This cover closes a rescue drone's electronics bay against rain, holds its sensor windows and carries a 0.23 kg accessory; 20,000 a year. In mm, x runs forward from the frame's tail face, y right of centre, z up from its 108 mm wide rim: the nose joint is at x 240; frame screws enter at (168, ±54, -7), (112, ±54, -11) and (0, 0, -6); a spar crosses at x 44–73, up to z 5; latch springs push up at (5, ±15). Windows of 12 mm sit at (227/159, ±54, 11.5) and (33, ±35, 20), of 8 mm at (199/187, ±54, 11.5), (0, ±25/±6, 7) and (39, ±6, 23); 18 mm beacon and key at (137, 0, 31) and (72, 0, 27), an 18 × 9 mm port at (196, -19, 30), its cover's 1.8 mm tether at (196, -26, 30), accessory screws on a 62 mm square about (204, 0, 32).

Windows on four faces and a sealed rim make this a moulding: PC-ABS, 1.6 mm thick, with 3° of draft on the walls. Slides form the ports in the sides and tail.

The edge stops 1.3 mm above the frame's rim, which leaves room for a squeezed foam seal. Five tabs hang from the hood inside the frame's wall and take screws from outside, so no screw passes through the seal.

Each round window lies in a rebate 1 mm deep, and laps 1.2 mm onto a ledge that gives the adhesive a seat. The accessory's screws go into blind bosses, so water can't follow them into the bay. The spar's notch has edges that lean 3.5°, because the mould's halves shut on each other there. Two sockets under the roof at the tail hold the latch springs.

The part in CadQuery (millimetres):

```python
"""Hood. Here x runs aft, with the frame's tail face at 86, and the frame's rim is at z 147: the brief's x is 86 - x, its z is z - 147, and y is the same."""

import math
import cadquery as cq

SIDES = (-1, 1)
DRAFT = 1
SHUT_OFF = 3.5  # the lean of edges along which the halves of a mould shut on each other
PILOT = 1.8
HALF = 54
NOSE_X, TAIL_X = -154, 86
RIM_Z = 147
PLAN = [(-180, -HALF), (48, -HALF, 30), (TAIL_X, -38, 9), (TAIL_X, 38, 9), (48, HALF, 30), (-180, HALF)]
LEASH = 1.8
TOP_LEASH = (0, -7)
HOOD_SCREWS, TAIL_SCREW_Z = [(-82, 140), (-26, 136)], 141
TAB_TIP = 3.5  # the hood's tabs reach this far below their screws
LATCH_X = 80.8
LATCH_Y = 15
LATCH_Z = 139.6
LATCH_TAB = 4
SPRING_BORE = 4
SHELL = 1.6
SEAL = 1.3
HOOD_X, HOOD_Z, HOOD_DRAFT = NOSE_X + 0.15, RIM_Z + SEAL, 3
ROOF = [(-185, 173, 39, 165), (-130, 176, 38, 165), (-75, 177, 35, 163), (-20, 175.5, 30, 155), (35, 170, 27, 153), (90, 162.5, 30, 151)]  # x, crown, half the flat, eave
BEACON_X, BEACON_Z, KEY_X, KEY_Z, LIGHT = -51, 178, 14, 174, 18
SCOOP_AT, SCOOP = (-22, 23), (30, 7)
TOP_PORT_AT, TOP_PORT, TOP_PORT_Z = (-110, -19), (18, 9), 177
RAIL_X, RAIL, RAIL_Z = -118, 62, 179.5  # accessory frame: middle, screw pitch, underside
EYE = 12
SMALL_EYE = 8
PANE = 1
PANE_LAP = 1.2  # of a window on its ledge
RANGER_PITCH = 12
TAIL_BASE = 50
TOP_BASE = 70
SIDE_EYES = (-141, -73)
SIDE_RANGER_X = -107
SIDE_Z = 158.5
TAIL_Z = 154
TOP_EYE_X = 53
TOP_RANGER_X = 47


def slope(degrees):
    return math.tan(math.radians(degrees))


def oblong(w, h, r=0, at=(0, 0)):
    return [(at[0] + a * w / 2, at[1] + b * h / 2, r) for a, b in ((-1, -1), (1, -1), (1, 1), (-1, 1))]


def outline(corners, inset=0, z=0):
    """A closed wire through corners (x, y, radius), moved inward by inset."""
    spots = [cq.Vector(c[0], c[1], z) for c in corners]
    turn = math.copysign(1, sum(a.cross(b).z for a, b in zip(spots, spots[1:] + spots[:1])))
    bends = []
    for k, corner in enumerate(corners):
        before, after = (spots[k] - spots[k - 1]).normalized(), (spots[(k + 1) % len(spots)] - spots[k]).normalized()
        tip = spots[k] + cq.Vector(0, 0, turn).cross(before + after) * (inset / (1 + before.dot(after)))
        if len(corner) < 3 or not corner[2]:
            bends.append([tip])
            continue
        r = max(corner[2] - inset * math.copysign(1, turn * before.cross(after).z), 0.3)
        half = math.acos(before.dot(after)) / 2
        bends.append([tip - before * (r * math.tan(half)), tip + (after - before).normalized() * (r / math.cos(half) - r), tip + after * (r * math.tan(half))])
    edges = []
    for bend, following in zip(bends, bends[1:] + bends[:1]):
        if len(bend) == 3:
            edges.append(cq.Edge.makeThreePointArc(*bend))
        edges.append(cq.Edge.makeLine(bend[-1], following[0]))
    return cq.Wire.assembleEdges(edges)


def side_face(low, high):
    """The plane, cylinder or cone between two like edges."""
    start, end = low.startPoint(), low.endPoint()
    if low.geomType() == "LINE":
        return cq.Face.makeFromWires(cq.Wire.makePolygon([start, end, high.endPoint(), high.startPoint()], close=True))
    centre = low.arcCenter()
    a, b = start - centre, end - centre
    profile = cq.Wire.makePolygon([centre, start, high.startPoint(), high.arcCenter()], close=True)
    wedge = cq.Solid.revolve(profile, [], math.degrees(a.getAngle(b)), centre, centre + a.cross(b))
    return next(f for f in wedge.Faces() if f.geomType() in ("CYLINDER", "CONE"))


def slab(corners, start, end, draft=0, plane="XY", inset=0):
    """An outline extruded from start to end, narrowing by its draft."""
    low = outline(corners, inset, start)
    if draft:
        high = outline(corners, inset + abs(end - start) * slope(draft), end)
        sides = [side_face(*pair) for pair in zip(low.Edges(), high.Edges())]
        shell = cq.Shell.makeShell([cq.Face.makeFromWires(low), *sides, cq.Face.makeFromWires(high)])
        solid = cq.Solid.makeSolid(shell)
    else:
        solid = cq.Solid.extrudeLinear(low, [], cq.Vector(0, 0, end - start))
    return solid.moved(cq.Location(cq.Plane.named(plane)))


def peg(at, along, d, length, draft=0):
    at, along = cq.Vector(at), cq.Vector(along)
    if draft:
        return cq.Solid.makeCone(d / 2, d / 2 - length * slope(draft), length, at, along)
    return cq.Solid.makeCylinder(d / 2, length, at, along)


def group(*solids):
    return cq.Workplane("XY").newObject(list(solids))


UP = (0, 0, 1)
DOWN = (0, 0, -1)
AFT = (1, 0, 0)


def behind(at, out, depth):
    return cq.Vector(at) - cq.Vector(out) * depth


def window_seat(at, out, d):
    """The rebate for a round window whose face lies at `at`, and the opening behind it."""
    return [peg(behind(at, out, PANE), out, d + 0.2, PANE + 3), peg(behind(at, out, 9), out, d - 2 * PANE_LAP, 9)]


def bezel(at, out, d, depth=5):
    return peg(behind(at, out, depth), out, d + 2.6 + 2 * depth * slope(8), depth, 8)


def flank_y(z):
    return HALF - (RIM_Z - z) * slope(DRAFT)


HOOD_WINDOWS = [
    *[((x, s * (HALF + 0.6), SIDE_Z), (0, s, 0), EYE) for s in SIDES for x in SIDE_EYES],
    *[((SIDE_RANGER_X + k * RANGER_PITCH / 2, s * (HALF + 0.6), SIDE_Z), (0, s, 0), SMALL_EYE) for s in SIDES for k in SIDES],
    *[((TAIL_X + 0.8, s * y / 2, TAIL_Z), AFT, SMALL_EYE) for s in SIDES for y in (TAIL_BASE, RANGER_PITCH)],
    *[((TOP_EYE_X, s * TOP_BASE / 2, 166.6), UP, EYE) for s in SIDES],
    *[((TOP_RANGER_X, s * RANGER_PITCH / 2, 169.8), UP, SMALL_EYE) for s in SIDES]]


def under_roof(drop):
    sections = []
    for x, crown, flat, eave in ROOF:
        half = [(62, 130), (62, eave), (flat, crown - 1.2, 14)]
        section = outline([*half, (0, crown, 300), *[(-c[0], *c[1:]) for c in half[::-1]]], drop, x)
        sections.append(section.moved(cq.Location(cq.Plane.named("YZ"))))
    return cq.Solid.makeLoft(sections)


def hood_body(inset=0):
    low = HOOD_Z - bool(inset)
    body = cq.Workplane(obj=slab(PLAN, low, 185, HOOD_DRAFT, inset=inset)).intersect(cq.Workplane(obj=under_roof(inset)))
    walls = body.faces().filter(lambda f: f.BoundingBox().zmin < HOOD_Z + 1)
    eaves = walls.edges().filter(lambda e: e.BoundingBox().zmin > HOOD_Z + 1 and e.BoundingBox().xmax > -170)
    return body.newObject(eaves.vals()).fillet(3 - inset)


def hood_screws():
    """They pass through the frame's wall into tabs that hang from the hood; +y is upward."""
    sides = [cq.Plane((x, s * flank_y(z + 2), z), (-s, 0, 0), (0, s, 0)) for s in SIDES for x, z in HOOD_SCREWS]
    return sides + [cq.Plane((TAIL_X - HALF + flank_y(TAIL_SCREW_Z + 2), 0, TAIL_SCREW_Z), (0, 1, 0), AFT)]


RAIL_SCREWS = [(RAIL_X + a * RAIL / 2, b * RAIL / 2) for a in SIDES for b in SIDES]
SCOOPS = [oblong(*SCOOP, 3, (SCOOP_AT[0], s * SCOOP_AT[1])) for s in SIDES]


def hood_pockets(wall):
    """What hangs into the hood under the two scoops and the accessory frame's screws."""
    return [*[slab(c, 180, 172 - wall, 10, inset=-wall - 1) for c in SCOOPS], *[peg((x, y, 177), DOWN, 3.8 + 2 * wall, 5.6 + wall, DRAFT) for x, y in RAIL_SCREWS]]


def spar_notch():
    front, back, low, top = 11.9, 42.6, 140, REAR_SPAR_TOP + 1.5
    lean = (top - low) * slope(SHUT_OFF)
    return slab([(front - lean, low), (back + lean, low), (back, top, 0.5), (front, top, 0.5)], -80, 80, plane="XZ")


REAR_SPAR_TOP = 152


def flap(opening):
    return oblong(opening[0] + 5, opening[1] + 7, 2.5, (0, -1))


LATCH_SPRING = dict(wire=0.35, outer=3.6, active_coils=10, free_length=14, fitted_length=11.4)

hood = (
    hood_body()
    .union(group(*[bezel(at, out, d, 8 if out == UP else 1.8) for at, out, d in HOOD_WINDOWS]))
    .union(group(
        bezel((BEACON_X, 0, BEACON_Z), UP, LIGHT),
        bezel((KEY_X, 0, KEY_Z), UP, LIGHT),
        *[peg((x, y, RAIL_Z), DOWN, 7, 6, -5) for x, y in RAIL_SCREWS],
        slab(flap(TOP_PORT), TOP_PORT_Z, 172, -10, inset=-0.5).translate(cq.Vector(*TOP_PORT_AT, 0)),
    ))
    .cut(hood_body(SHELL).cut(group(*hood_pockets(SHELL))))
    .cut(cq.Workplane("XY", origin=(-200, -70, 130)).box(HOOD_X + 200, 140, 70, centered=False))
    .cut(group(*[slab(c, 180, 172, 10, inset=-1) for c in SCOOPS], spar_notch()))
)

# Screw tabs and the latch springs' seats
tab, web = (slab(oblong(4.4, deep, 0, (0, deep / 2 - 6.65)), TAB_TIP, -45, -0.55, "XZ") for deep in (4.5, 7.5))
seats = [slab(oblong(10, 7, 3, (LATCH_X + 1.5, s * LATCH_Y)), HOOD_Z, 170, -0.55) for s in SIDES]
below = cq.Workplane("XY", origin=(-200, -70, 120)).box(400, 140, HOOD_Z - 120, centered=False)
within = hood_body(SHELL / 2).union(below)
ribs = [cq.Workplane(obj=seat) for seat in seats]
for plane in hood_screws():
    place = cq.Location(plane)
    ribs.append(cq.Workplane(obj=web.moved(place)).cut(below).union(cq.Workplane(obj=tab.moved(place))))
for rib in ribs:
    hood = hood.union(rib.intersect(within))
hood = hood.cut(group(*[peg(plane.origin, plane.zDir * -1, PILOT, 8) for plane in hood_screws()]))
for s in SIDES:
    deep, mouth = LATCH_Z + LATCH_TAB + LATCH_SPRING["fitted_length"] - HOOD_Z, (LATCH_X, s * LATCH_Y, HOOD_Z)
    hood = hood.cut(group(peg(mouth, UP, SPRING_BORE + 0.2, deep, DRAFT), peg(mouth, UP, 1.5, deep + 5.5, DRAFT)))

lights = [((BEACON_X, 0, BEACON_Z), UP, LIGHT), ((KEY_X, 0, KEY_Z), UP, LIGHT)]
hood = hood.cut(group(
    *[solid for window in HOOD_WINDOWS + lights for solid in window_seat(*window)],
    slab(oblong(*TOP_PORT, 2, TOP_PORT_AT), 170, 180),
    peg((TOP_PORT_AT[0] + TOP_LEASH[0], TOP_PORT_AT[1] + TOP_LEASH[1], 170), UP, LEASH, 10),
    *[peg((x, y, RAIL_Z), DOWN, 2.4, 8.3) for x, y in RAIL_SCREWS],
))

result = hood
```
